- A clear side screen for a machining centre: the fitter must see the work, and chips and broken cutters must stay inside.
- It hangs in a steel frame with an opening 1,160 mm wide and 1,620 mm high.
- Six clamps hold it: two below, two above and two on the rear side. The floors of their pockets lie 10 mm inside the frame, and the pockets are 48 mm deep. Clamps can be had for the usual sheet thicknesses.
- Worst hit: a 10 g piece thrown off a 32 mm chuck at 18,000 rpm, at 30 m/s, or 4.5 J.
- Workshop at 5 to 40 °C, oil mist, wiped often.
- Two per machine, 80 a year.

A broken cutter must not shatter the screen, which rules out plain glass and makes acrylic doubtful. Polycarbonate dents instead. I take 5 mm sheet, a stock thickness with clamps to match; the 4.5 J hit is still to be tested on a sample. Oil mist and strong cleaners make bare polycarbonate brittle in time, and wiping scratches it. So I take sheet that is hard-coated on both faces, and the sample for the test must be coated too, as a hard coat can make the sheet less tough. The screen is wiped only with mild soap and water, and replaced at the sheet maker's term, or at once if it is cracked or crazed.

The pane is a plain rectangle of 1,140 x 1,597 mm, routed from sheet. The clamps grip its edges, so it needs no holes, from which cracks could start.

In width it fills the opening less 10 mm on each side. In height it stands on the floors of the lower pockets and ends 3 mm short of the upper ones. Polycarbonate grows about 53 millionths per degree more than the steel frame: over 35 degrees that is 0.000053 x 1,597 x 35 = 3.0 mm. Cut to the full height on a cold day, it would bow in summer.

The upper pockets still hold 45 mm of its edge.

The pane alone doesn't keep everything inside: between the clamps a gap stays open all round, 10 mm wide and up to 13 mm at the top, and a broken 6 mm cutter can fly through it. So I ask the frame's designer for steel angles of 30 x 15 x 2 mm between the clamps, on the machine's side of the pane; no screen goes into use without them. Their short leg is riveted to the frame; the long one covers the gap and at least 17 mm of the pane, which stays free to grow. The frame still lacks these angles, and the model below is of the pane alone.

The part in build123d (millimetres):

```python
"""Guard pane. The origin is on the floor, under the axis of the frame's rear post; y runs to the rear and z up."""

from typing import NamedTuple
from build123d import *

class Tube(NamedTuple):
    w: float
    h: float
    wall: float


GUARD_DEPTH = 1210
GUARD_Z = (160, 1900)
GUARD_TUBE = Tube(40, 50, 2.5)
GUARD_CAP_T = 10
PANE_T = 5  # polycarbonate, hard-coated on both faces
PANE_GAP = 10  # up to the floors of the clamps' pockets; between the clamps, angles on the frame must cover it
PANE_PLAY = 3  # a pane stands in its lower clamps, and may grow so far in the upper ones


def span(pair):
    return pair[1] - pair[0]


def about(centre, size):
    return (centre - size / 2, centre + size / 2)


PANE_Z = (GUARD_Z[0] + GUARD_CAP_T + GUARD_TUBE.h, GUARD_Z[1] - GUARD_CAP_T - GUARD_TUBE.h)


def block(x, y, z, mode=Mode.ADD):
    with Locations((x[0], y[0], z[0])):
        Box(span(x), span(y), span(z), align=Align.MIN, mode=mode)


edge = GUARD_TUBE.h / 2 + PANE_GAP
with BuildPart() as part:
    block(about(0, PANE_T), (edge - GUARD_DEPTH, -edge), (PANE_Z[0] + PANE_GAP, PANE_Z[1] - PANE_GAP - PANE_PLAY))

result = part.part
```
